- Links the servo that twists a robot's arm to the elbow below it.
- Datum: face of the servo's horn, z along the shaft toward the elbow.
- Horn: 26 mm across, four M2.5 threads on a 22 mm circle, a centring recess 8 mm wide and 1.8 mm deep.
- Bearing: 6003 (17 x 35 x 10), from z 46.5 to 56.5, glued onto the shaft.
- Elbow fork: nylon, starts at z 56.5. Its socket is 10 mm deep, 17.2 mm round with two flats 11.2 mm apart; an M5 screw pulls it on from below.
- Housing round the shaft: 31 mm bore.
- Torque 7.3 N m at stall. With the arm held level, about 2 N m of bending at the bearing.
- 50 a year.

The servo should give torque and little else. The bearing's middle is 51.5 mm from the horn, so 2 N m of bending leaves only 2/0.0515 = 39 N across the horn.

It is a turned piece in 6061, 68 mm long. A flange 29 mm across and 3 mm thick screws to the horn and clears the 31 mm bore by 1 mm all round. A 1.5 mm pilot, 0.06 mm under the recess, centres it.

From there one diameter runs to the end, 0.03 mm under 17 for the glue. The bearing slides on from the far end, so no pressing force goes into the servo.

The last 10 mm has two milled flats, 11 mm apart. At stall they press on the nylon with a peak near 26 MPa, which PA12 bears; smaller flats would load it more. An M5 thread in a hole 14 mm deep takes the fork's screw.

CAD program (CadQuery, mm):

```python
"""Twist shaft."""

import cadquery as cq

CLEAR = {2.5: 2.9, 3: 3.4, 4: 4.5, 5: 5.5, 6: 6.6}  # clearance holes
LEAD_IN = 0.5
HORN_D = 26
HORN_PROUD = 2
HORN_PCD = 22
HORN_PILOT = 8
HORN_HOLE = 30
PILOT_D, FLANGE_D = HORN_PILOT - 0.06, HORN_HOLE - 1  # of what sits on a horn
B6003_BORE = 17
BOND_PLAY = 0.03
SLEEVE_END = -190
SLEEVE_WALL = 2.5
TWIST_FACE = -129
STUB_FLATS, STUB_SOCKET, STUB_FLANGE, STUB_PILOT = 11, 10, 3, 1.5


def piloted(long):
    """As (radius, z): a pilot that reaches long into a horn's recess, and the flange that is screwed to that horn."""
    pilot = PILOT_D / 2
    return [(pilot - 0.3, -long), (pilot, 0.3 - long), (pilot, 0), (FLANGE_D / 2, 0), (FLANGE_D / 2, STUB_FLANGE)]


def horn_piece(outline):
    return (
        cq.Workplane("XZ")
        .polyline([(0, outline[0][1]), *outline, (0, outline[-1][1])])
        .close()
        .revolve(360, (0, 0), (0, 1))
        .copyWorkplane(cq.Workplane("XY", origin=(0, 0, STUB_FLANGE)))
        .polarArray(HORN_PCD / 2, 45, 360, 4)
        .hole(CLEAR[2.5], STUB_FLANGE)
    )


TWIST_END = SLEEVE_END + SLEEVE_WALL  # the bearing's lower face; this height and TWIST_FACE, the servo's face, count from the shoulder
STUB_THREAD, TWIST_STUB, TWIST_R = 14, TWIST_FACE - HORN_PROUD - TWIST_END + STUB_SOCKET, (B6003_BORE - BOND_PLAY) / 2
TWIST_OUTLINE = [*piloted(STUB_PILOT), (TWIST_R, STUB_FLANGE), (TWIST_R, TWIST_STUB - LEAD_IN), (TWIST_R - LEAD_IN, TWIST_STUB)]


def flats(across, start, end):
    """What two flats take off a shaft along z."""
    return (
        cq.Workplane("XY", origin=(0, 0, start))
        .pushPoints([(side * (across + HORN_D) / 2, 0) for side in (-1, 1)])
        .rect(HORN_D, 2 * HORN_D)
        .extrude(end - start)
    )


blank = horn_piece(TWIST_OUTLINE)
length = TWIST_STUB

shaft = (
    blank.cut(flats(STUB_FLATS, length - STUB_SOCKET, length))
    .copyWorkplane(cq.Workplane("XY", origin=(0, 0, length)))
    .hole(5, STUB_THREAD)
)

result = shaft
```
